At the bottom of a centrifuge's tube liner, a soft seat keeps glass from cracking under 174 N at full speed. The liner ends in a hemisphere of 8.6 mm radius, whose centre is the datum; above it the bore widens by only 0.03 mm in 10 mm. Round-bottomed 16 mm tubes should come to rest with their lowest point near 3.8 mm above the datum, and 17 mm conical tubes with their tip, about 5 mm across, near 8.3 mm below it. The seat must stay in when a tube is pulled out, and goes through washing and steam at 121 °C with the liner. Six go in each machine, 120,000 a year.

EPDM bears steam, ethanol and bleach, and it is pressed in a shut mould that parts at the rim. The lower half is a ball of 8.6 mm radius that fills the liner's end, so the load spreads over the hemisphere round the central hole. Above it a skirt, 9.5 mm high, widens until it is 0.15 mm a side larger than the bore; that grip holds it when a tube leaves. The top has a cup 2 mm deep, from 15.8 mm across to 13.4, where the round tube rests on its shoulder. From there a tapered hole goes right through, narrowing to 5.85 mm where it leaves the ball, and lets a conical tip down to the liner's end. The same hole lets air out while the cushion is pushed home. One pin in the upper mould half forms cup and hole.

CAD program (build123d, mm):

```python
"""Cushion."""

from build123d import *

UP = (Align.CENTER, Align.CENTER, Align.MIN)
DOWN = (Align.CENTER, Align.CENTER, Align.MAX)
SLEEVE_D = 21.5
SLEEVE_L = 106
SLEEVE_BORE, TIP_BORE = 17.5, 17.2  # the liner's bore near its mouth and at its round bottom: the standard hole for both 15 ml and 16 x 100 tubes
TIP_Z = SLEEVE_D / 2 - SLEEVE_L
BORE_TAPER = (SLEEVE_BORE - TIP_BORE) / 2 / -TIP_Z
CUSHION_R, CUSHION_H, CUSHION_GRIP = TIP_BORE / 2, 9.5, 0.15
CUP_R, CUP_H, CUP_TIP_R = 6.7, 2, 2.8  # round tubes sit in the cushion's cup, and a conical tube's tip goes on through it

with BuildPart() as cushion:
    Sphere(CUSHION_R, arc_size2=0, align=DOWN)
    Cone(CUSHION_R, CUSHION_R + CUSHION_H * BORE_TAPER + CUSHION_GRIP, CUSHION_H, align=UP)
    with Locations((0, 0, CUSHION_H - CUP_H)):
        Cone(CUP_R, CUSHION_R - 0.7, CUP_H, align=UP, mode=Mode.SUBTRACT)
        Cone(CUP_TIP_R, CUP_R, CUSHION_R + CUSHION_H - CUP_H, align=DOWN, mode=Mode.SUBTRACT)

result = cushion.part
```
